This is the swinging half of a skateboard truck. Datum: where the steering axis crosses the kingpin at right angles. The wheels' axle lies 22 mm from it along the axis. It is steel, 9.525 mm thick for 168 mm, then tapers over 3 mm at each end to 7.94 mm, has a diamond knurl near each of these shoulders, and must be held for good. The wheels butt against your ends, 178 mm apart.

The other way, a plastic cup takes your pivot: mouth at 41 mm, 13.8 mm wide; floor at 52 mm, 9.9 mm wide, with a 5 mm round. Springs 25 mm across and 16 mm high press on both sides, against washer floors 17.8 mm from the axis; squeeze each by 1.2 mm. The washers' rims, 28 mm across, reach to 15.8 mm and must stop you between 25 and 33 degrees of swing.

You must tilt off over the fixed 9.525 mm kingpin, which ends 34.35 mm from the axis. Landings: 2 kN per wheel, up to 106 mm from the middle. Light; 400 a year.

I cast A356 aluminium in sand round the axle, treated to T6; the metal closes over the axle's shoulders and into its knurls, and locks it. The pivot is turned, and the seats and ends are milled.

A barrel, 24 mm thick in the middle and 18 mm at the ends, carries the wheels. Beside the web, 2 kN x 65 mm on a 22.7 mm section is about 113 MPa, against a yield of 165. Peaks at the web's fillet and the axle's mouth are estimated to yield slightly sooner than this load, so a drop test must decide.

The web is 14 mm thick at the springs, so it meets the washers' rims at 29 degrees. The seats are 25.2 mm across, with floors 3 mm from the axis, and flare open. The hole is 16 mm wide, which clears the kingpin at full swing, and 2.5 mm longer toward the pivot, so that the hanger tilts off. The pivot tapers by 10 degrees a side for the same reason.

CAD program (CadQuery, mm):

```python
"""Hanger."""

from math import radians, tan
import cadquery as cq

PIVOT_REACH, AXLE_OFFSET = 52, 22  # along the steering axis, either way from the kingpin
CAST_R = 3
HANGER_W, BEAM_D, BEAM_END_D = 178, 24, 18
PIVOT_D, PIVOT_L, PIVOT_TAPER = 9.5, 14, 10  # it widens from its tip, so that it can tilt out of its cup
PIVOT_R, ROOT_R = 5, 2.5  # at its tip and its root
WEB_ROWS = [(-AXLE_OFFSET, 132, 14), (-11, 82, 14), (2, 54, 14), (20, 33, 15), (PIVOT_REACH - PIVOT_L, 22, 20)]  # y, width, thickness
SEAT_D, SEAT_T, SEAT_WALL, SEAT_FLARE = 25.2, 6, 2, 30  # the seats centre the bushings, and open out above their wall
SEAT_HOLE, SEAT_SLOT = 16, 2.5  # clears the kingpin at full swing; it is longer toward the pivot, so that the hanger lifts off
AXLE_D, AXLE_L, SHANK_L, SHOULDER_L, AXLE_CHAMFER = 9.525, 251, HANGER_W - 10, 3, 0.8  # both shoulders lie inside the casting
JOURNAL_D = 7.94


def web_outline(y, width, thickness):
    """A slot across the web, offset from the two halves of its centre line."""
    reach = (width - thickness) / 2
    spine = cq.Wire.makePolygon([cq.Vector(x, 0, 0) for x in (-reach, 0, reach)])
    slot = cq.Face.makeFromWires(spine.offset2D(thickness / 2)[0])
    return slot.outerWire().moved(cq.Plane((0, y, 0), (1, 0, 0), (0, -1, 0)).location)


def hanger_casting():
    """A barrel round the axle, and a web that narrows from it to the pivot."""
    left, right = [(side * HANGER_W / 2, BEAM_END_D / 2) for side in (-1, 1)]
    barrel = (
        cq.Workplane("XY", origin=(0, -AXLE_OFFSET, 0))
        .moveTo(*left)
        .threePointArc((0, BEAM_D / 2), right)
        .lineTo(right[0], 0)
        .lineTo(left[0], 0)
        .close()
        .revolve(360, (0, 0, 0), (1, 0, 0))
    )
    web = cq.Workplane(obj=cq.Solid.makeLoft([web_outline(*row) for row in WEB_ROWS]))
    # The edges where the web leaves the barrel
    seam = cq.selectors.BoxSelector((-50, -15, -BEAM_D / 2), (50, -7, BEAM_D / 2))
    return barrel.union(web).edges(seam).fillet(CAST_R)


def pivot_radius(length):
    """At that length from its tip."""
    return PIVOT_D / 2 + length * tan(radians(PIVOT_TAPER))


def make_pivot():
    root = PIVOT_REACH - PIVOT_L
    return (
        cq.Workplane("XY")
        .polyline([(0, root), (pivot_radius(PIVOT_L), root), (pivot_radius(0), PIVOT_REACH), (0, PIVOT_REACH)])
        .close()
        .revolve(360, (0, 0, 0), (0, 1, 0))
    )


def seat_hole():
    return (
        cq.Workplane("XY")
        .center(0, SEAT_SLOT / 2)
        .slot2D(SEAT_SLOT + SEAT_HOLE, SEAT_HOLE, 90)
        .extrude(BEAM_D, both=True)
    )


def make_seat():
    """The upper seat, with its wall and its flare."""
    floor, flare = SEAT_T / 2, BEAM_D / 2 * tan(radians(SEAT_FLARE))
    rim = floor + SEAT_WALL
    top = rim + BEAM_D / 2
    return (
        cq.Workplane("XZ")
        .polyline([(0, floor), (SEAT_D / 2, floor), (SEAT_D / 2, rim), (SEAT_D / 2 + flare, top), (0, top)])
        .close()
        .revolve(360, (0, 0, 0), (0, 1, 0))
    )


def make_axle():
    # The hanger is cast round it, and keys into a diamond knurl near each shoulder; the knurls aren't drawn
    end, shank, r = AXLE_L / 2, SHANK_L / 2, JOURNAL_D / 2
    half = [(end, 0), (end, r - AXLE_CHAMFER), (end - AXLE_CHAMFER, r), (shank + SHOULDER_L, r), (shank, AXLE_D / 2)]
    return (
        cq.Workplane("XY", origin=(0, -AXLE_OFFSET, 0))
        .polyline([(-x, y) for x, y in half] + half[::-1])
        .close()
        .revolve(360, (0, 0, 0), (1, 0, 0))
    )


hanger = hanger_casting().union(make_pivot())
hanger = hanger.edges(">Y").fillet(PIVOT_R)
hanger = hanger.edges(cq.selectors.NearestToPointSelector((0, PIVOT_REACH - PIVOT_L, 0))).fillet(ROOT_R)

seat = make_seat()
result = (
    hanger.cut(seat_hole())
    .cut(seat)
    .cut(seat.mirror("XY"))
    .cut(make_axle())
)
```
